In a servo's four-stage gear train, this wheel drives the last pinion, on which it is fixed. Heights run up from the pinion's shoulder, where the wheel rests.

- Driven by a 10-tooth pinion at 8.85 mm centres: module 0.3, shift +0.4, pressure angle 20°, teeth from z = -0.85 to 2.4; ratio 4.9
- Seat: the last pinion's own 12 teeth (module 0.4, shift +0.4), shortened to 5.12 mm across, from z = 0 to 2.4; the wheel goes on from above
- 1.2 N m at stall, for a second at a time; 200 rpm running free
- A wheel turns below, its top at z = -0.35; a bearing lies above, from z = 2.75
- The room's radius is 7.75 mm; the output shaft, 6.6 mm across, passes beside the wheel at 11 mm centres
- Greased; 15,000 a year

A ratio of 4.9 makes 49 teeth, 15.06 mm across the tips, which clears the room's wall by 0.22 and the output shaft by 0.17. At stall they carry 1.2 / 0.00735 = 163 N on a small pinion, so I choose 16MnCr5, case-hardened. The face of 2.4 mm fills the seat and leaves 0.35 to the neighbours above and below.

The hole is broached to the pinion's tooth form: a 4.2 mm bore with twelve grooves out to 5.1. The teeth then drive as a spline, and the 0.02 mm press only has to hold the wheel in place. Behind the lead-in, 1.85 mm of groove is left, and the flanks bear about 52 MPa.

The lead-in is 0.55 mm deep, on the underside, where the pinion enters. The blank is turned and broached, then hobbed on that hole, so that the teeth run true to it. The hole is kept from the carbon in hardening, and the hard pinion sizes it.

CAD program (CadQuery, mm):

```python
"""Third wheel."""

import math
import cadquery as cq

BREAK = 0.15  # chamfer of small turned edges
SLACK = 0.1  # between faces that mustn't meet, and the finest chamfer


class Gear:
    def __init__(self, module, teeth, shift):
        self.module = module
        self.teeth = teeth
        self.shift = shift

    @property
    def pitch_r(self):
        return self.module * self.teeth / 2

    @property
    def tip_r(self):
        return self.pitch_r + self.module * (1 + self.shift)

    @property
    def root_r(self):
        return self.pitch_r - self.module * (1.25 - self.shift)


def gear_pair(module, pinion_teeth, wheel_teeth, shift):
    return Gear(module, pinion_teeth, shift), Gear(module, wheel_teeth, -shift)


PRESSURE_ANGLE = 20
THINNING = 0.01  # off each tooth: 0.02 of backlash in a mesh
SECOND_PINION, THIRD_WHEEL = gear_pair(0.3, 10, 49, 0.4)
THIRD_PINION, OUTPUT_WHEEL = gear_pair(0.4, 12, 43, 0.4)
THIRD_FACE = 2.4


class Seat:
    """A pinion's teeth, cut down to d, are the spline that its wheel is pressed on. The wheel is drilled to bore, then broached."""

    def __init__(self, pinion, d, bore):
        self.pinion = pinion
        self.d = d
        self.bore = bore

    @property
    def countersink(self):
        return (self.d - self.bore) / 2 + SLACK


THIRD_SEAT = Seat(THIRD_PINION, 5.1, 4.2)


def tooth_gaps(gear, height):
    """The involute gaps of a gear that has a tooth on +x."""
    pressure = math.radians(PRESSURE_ANGLE)
    base_r, outer_r = gear.pitch_r * math.cos(pressure), gear.tip_r + 0.01
    start_r = max(base_r, gear.root_r)
    gap_at_pitch = gear.module * (math.pi / 2 - 2 * gear.shift * math.tan(pressure)) + THINNING

    def flank_point(radius):
        roll = math.acos(min(1, base_r / radius))
        angle = gap_at_pitch / (2 * gear.pitch_r) + math.tan(roll) - roll - (math.tan(pressure) - pressure)
        return radius * math.cos(angle), radius * math.sin(angle)

    flank = [flank_point(start_r + (outer_r - start_r) * (k / 5) ** 1.5) for k in range(6)]
    other_flank = [(x, -y) for x, y in reversed(flank)]
    foot = tuple(c * gear.root_r / start_r for c in flank[0])

    outline = cq.Workplane("XY").moveTo(*foot)
    if gear.root_r < base_r:
        outline = outline.lineTo(*flank[0])
    outline = (
        outline.spline(flank[1:], includeCurrent=True)
        .lineTo(outer_r + gear.module, 0)
        .lineTo(*other_flank[0])
        .spline(other_flank[1:], includeCurrent=True)
    )
    if gear.root_r < base_r:
        outline = outline.lineTo(foot[0], -foot[1])
    gap = outline.threePointArc((gear.root_r, 0), foot).close().extrude(height).val()

    return (
        cq.Workplane("XY")
        .polarArray(0, 180 / gear.teeth, 360, gear.teeth)
        .eachpoint(lambda loc: gap.moved(loc))
    )


def spline(seat, height):
    return cq.Workplane("XY").circle(seat.d / 2).extrude(height).cut(tooth_gaps(seat.pinion, height))


wheel = (
    cq.Workplane("XY")
    .circle(THIRD_WHEEL.tip_r)
    .extrude(THIRD_FACE)
    .faces("<Z")
    .chamfer(BREAK)
    .faces("<Z")
    .workplane()
    .cskHole(THIRD_SEAT.bore, THIRD_SEAT.bore + 2 * THIRD_SEAT.countersink, 90)
    .cut(tooth_gaps(THIRD_WHEEL, THIRD_FACE))
    .cut(spline(THIRD_SEAT, THIRD_FACE))
)

result = wheel
```
